We need the main frame of a small ducted quadcopter, 300 a year. It carries everything else. Datum: centre of its top face, nose toward −y, mm.

- Motors, 18.5 across, at (±67, ±45): four M2 screws on a 12 circle, and a 6 mm free hole for the shaft's clip.
- Duct bolts, M3, 45 beyond each motor on the line from the centre.
- Standoffs, 5 across, M3, at (±14, ±45).
- Board screws, M2, at (±10, ±10).
- Thermal pads, 11 × 6.5, at (±12, ±16.5).
- Camera support tabs, 8 × 2.4 with full round ends and 2.4 deep, at (±10.7, −36), long side along y.
- A capacitor, 10 across, along the centreline, held by a 2.5 mm cable tie at y = 37.
- A taped receiver, 10 × 15, at (−12.5, 33.5).

Each motor lifts up to 4 N. A corner landing puts 53 N upward on one duct bolt. Block as little of the propellers' air as you can, and keep it light.

The corner landing settles material and thickness. The duct bolt is 126 mm from the centre, and the plain arm starts 36 mm out, after its root fillets. An arm 8 wide and 3 thick then sees 53 × 90/12 = 400 MPa. 7075-T6 yields at about 500; 6061-T6 would bend.

One flat piece, routed from 3 mm sheet, avoids joints at the arm roots. Outside the motors the lever is shorter, so the arms narrow to 7 mm and block less air. Braces 3 mm wide join front and rear motors and close a triangle against knocks in the plate's plane.

The body is 36 × 98 mm. Its openings save about 8 g and leave solid metal under the thermal pads, where the arms carry the heat out into the airflow. Slots take the camera tabs with 0.1 mm play, and two more pass the cable tie. The narrowest slot is 2.2 mm, so a 2 mm cutter does every opening in one set-up.

The model, in build123d:

```python
"""Bottom plate. Body, four arms and two side braces in one piece.

Origin on the centre of the underside, z up; the brief's datum, the top face, is at z = 3.
"""

import math
from build123d import *

MOTOR_X, MOTOR_Y = 67, 45
POST_X = 14  # the standoffs stand in line with the motors
CORNERS = [(1, -1), (-1, -1), (-1, 1), (1, 1)]  # front left, front right, rear right, rear left
M2_CLEAR = 2.2
M3_CLEAR = 3.2
BODY_W, BODY_L, BODY_R, BOTTOM_T = 36, 98, 4, 3
ARM_W, TIP_W, BRACE_W = 8, 7, 3
MOTOR_PAD_D, TIP_PAD_D, TIP_REACH = 19, 8.5, 45
ROOT_R, BLEND_R = 6, 2
CLIP_HOLE_D, MOTOR_PCD = 6, 12  # 14xx motor base, 4 x M2 on a 12 circle
STACK_PITCH = 20  # 20 x 20 M2 board pattern
VENT_D, VENT_R = 14, 2
VENTS = [(0, -28.5, 13, 29), (0, 21.5, 13, 15), (12.5, 24.5, 5, 9), (-12.5, 24.5, 5, 9), (12.5, -24.5, 5, 9), (-12.5, -24.5, 5, 9)]  # x, y, width, length
TAB_SLOT = (2.5, 8.1)  # takes the tab of a camera support
CAM_W = 19
CHEEK_T = 2.4
TAB_Y = -36
CHEEK_X = (CAM_W + CHEEK_T) / 2
CAP_D = 10
TIE_Y = 37
TIE_SLOT = (2.2, 4.5)
OUT = (Align.MIN, Align.CENTER)
POSTS = [(a * POST_X, b * MOTOR_Y) for a, b in CORNERS]
STACK = [(a * STACK_PITCH / 2, b * STACK_PITCH / 2) for a, b in CORNERS]
ARMS = [Location((a * MOTOR_X, b * MOTOR_Y), math.degrees(math.atan2(b * MOTOR_Y, a * MOTOR_X))) for a, b in CORNERS]  # x points outward
MOTOR_HOLES = [Rot(Z=45 + 90 * k) * Pos(MOTOR_PCD / 2, 0) for k in range(4)]


def inside_corners(sketch):
    """The sharp re-entrant corners of a sketch's outline."""
    wire = sketch.face().outer_wire()
    corners = []
    for vertex in wire.vertices():
        one, two = [edge.position_at(0.001 if (edge.position_at(0) - Vector(vertex)).length < 1e-4 else 0.999) - Vector(vertex)
                    for edge in wire.edges() if any((Vector(end) - Vector(vertex)).length < 1e-4 for end in edge.vertices())]
        between = one.normalized() + two.normalized()
        if between.length > 0.1 and not sketch.face().is_inside(Vector(vertex) + between.normalized() * 0.05):
            corners.append(vertex)
    return corners


with BuildPart() as plate:
    with BuildSketch() as outline:
        RectangleRounded(BODY_W, BODY_L, BODY_R)
        with Locations(*ARMS):
            Rectangle(math.hypot(MOTOR_X, MOTOR_Y), ARM_W, align=(Align.MAX, Align.CENTER))
        fillet([v for v in inside_corners(outline.sketch) if abs(v.X) < BODY_W], ROOT_R)
        with Locations(*ARMS):
            Circle(MOTOR_PAD_D / 2)
            Rectangle(TIP_REACH, TIP_W, align=OUT)
            with Locations((TIP_REACH, 0)):
                Circle(TIP_PAD_D / 2)
        fillet(inside_corners(outline.sketch), BLEND_R)
    extrude(amount=BOTTOM_T)
    with BuildSketch():
        with GridLocations(2 * MOTOR_X, 0, 2, 1):
            Rectangle(BRACE_W, 2 * MOTOR_Y)
    extrude(amount=BOTTOM_T)
    fillet([e for e in plate.edges().filter_by(Axis.Z) if abs(abs(e.center().X) - MOTOR_X) < BRACE_W * 0.51 and abs(e.center().Y) < MOTOR_Y], BLEND_R * 0.6)
    with BuildSketch():
        Circle(VENT_D / 2)
        for x, y, wide, long in VENTS:
            with Locations((x, y)):
                RectangleRounded(wide, long, VENT_R)
        with Locations(*[(a * (CAP_D + TIE_SLOT[0]) / 2, TIE_Y) for a in (1, -1)]):
            SlotOverall(TIE_SLOT[1], TIE_SLOT[0], rotation=90)
        with Locations((CHEEK_X, TAB_Y), (-CHEEK_X, TAB_Y)):
            SlotOverall(TAB_SLOT[1], TAB_SLOT[0], rotation=90)
        with Locations(*ARMS):
            Circle(CLIP_HOLE_D / 2)
    extrude(amount=BOTTOM_T, mode=Mode.SUBTRACT)
    with Locations(*STACK, *[arm * hole for arm in ARMS for hole in MOTOR_HOLES]):
        Hole(M2_CLEAR / 2)
    with Locations(*POSTS, *[arm * Pos(TIP_REACH, 0) for arm in ARMS]):
        Hole(M3_CLEAR / 2)

result = plate.part
```
